Please design the support for the pin on which a circuit breaker's contact fingers turn. In each pole, six copper fingers, 6 thick at a pitch of 7.2, share one steel pin 6 mm thick. It is held in two cheeks 42.4 apart on a moulded carrier. At the peak of a short circuit each finger pushes the pin toward the carrier's face with about 1.1 kN, an estimate still to be tested. One support in each of the five gaps takes this thrust to the face.

The face is flat and lies 10.24 from the pin's axis, from 22 below it to 23 above. Spring pockets 6.1 wide, centred 10.5 and 18 above the axis behind every finger, leave lands of 1.1 between them. Each finger carries 167 A at 50 Hz and turns by up to 9.5°. With three poles, 60,000 supports are needed a year.

Without supports, 6.6 kN spread over 42.4 mm would bend the pin with 6600 x 42.4 / 8 = 35 N m, or about 1,650 MPa in a 6 mm pin. A small strut in every gap leaves it almost nothing to bend over.

The gap between two fingers is 1.2 mm. A sheet of 1 mm leaves 0.1 on each side, and the upper end of its foot still fits on the 1.1 mm lands between the spring pockets.

The outline is an eye of 12 mm that widens to a foot 18 high. About 16 mm of the foot is flat, so the carrier sees 1100 / 16 = 69 MPa. The flat foot also stops the support from turning with the fingers. The hole is 6.1 for a sliding fit, and the pin bears on it with 1100 / 6 = 183 MPa.

The material is stainless 304, because magnetic steel between alternating currents would heat up. At 60,000 a year it is pierced and blanked from strip.

CAD program (FreeCAD, mm):

```python
"""Pin support. About the fingers' pin. It takes the thrust of the two fingers beside it straight to the carrier's face, so that the pin doesn't bend."""

import FreeCAD as App
import Part
from FreeCAD import Vector
from math import acos, atan2, cos, degrees, dist, radians, sin


def polar(radius, angle, about=(0, 0)):
    return (about[0] + radius * cos(radians(angle)), about[1] + radius * sin(radians(angle)))


def heading(a, b):
    return degrees(atan2(b[1] - a[1], b[0] - a[0]))


sides = (-1, 1)  # front, rear
slip = 0.2  # play of moulded and cut fits
finger_pivot = (14, 48)
finger_pin_d = 6
heel_at, heel_width, heel_lean = (-5, -26), 12.5, 33  # the end of a finger faces the carrier's axis
heel_front, heel_rear = [polar(s * heel_width / 2, -heel_lean, heel_at) for s in sides]
carrier_face = finger_pivot[0] + heel_front[0]
support_thickness, support_eye, support_foot = 1, 6, 18  # a support stands in each gap between the fingers


def both(y):
    return (-y, y)


def web(*eyes):
    """The taut outline round circles (u, v, radius), given in their order round it."""
    eyes = list(eyes)
    if sum(a[0] * b[1] - a[1] * b[0] for a, b in zip(eyes, eyes[1:] + eyes[:1])) < -1e-6:
        eyes.reverse()
    pairs = list(zip(eyes, eyes[1:] + eyes[:1]))
    normals = [heading(a, b) - degrees(acos((a[2] - b[2]) / dist(a[:2], b[:2]))) for a, b in pairs]
    edges = []
    for (a, b), here, onward in zip(pairs, normals, normals[1:] + normals[:1]):
        middle = here + (onward - here) % 360 / 2
        start, end = Vector(*polar(a[2], here, a), 0), Vector(*polar(b[2], here, b), 0)
        edges.append(Part.LineSegment(start, end).toShape())
        edges.append(Part.Arc(end, Vector(*polar(b[2], middle, b), 0), Vector(*polar(b[2], onward, b), 0)).toShape())
    return Part.Face(Part.Wire(edges))


sole, corner = carrier_face - finger_pivot[0], support_thickness
outline = web((0, 0, support_eye), *[(sole + corner, v, corner) for v in both(support_foot / 2 - corner)])
support = outline.extrude(Vector(0, 0, support_thickness))
support.translate(Vector(0, 0, -support_thickness / 2))
hole = Part.makeCylinder((finger_pin_d + slip / 2) / 2, 2 * support_thickness, Vector(0, 0, -support_thickness))

result = support.cut(hole)
Part.show(result)
```
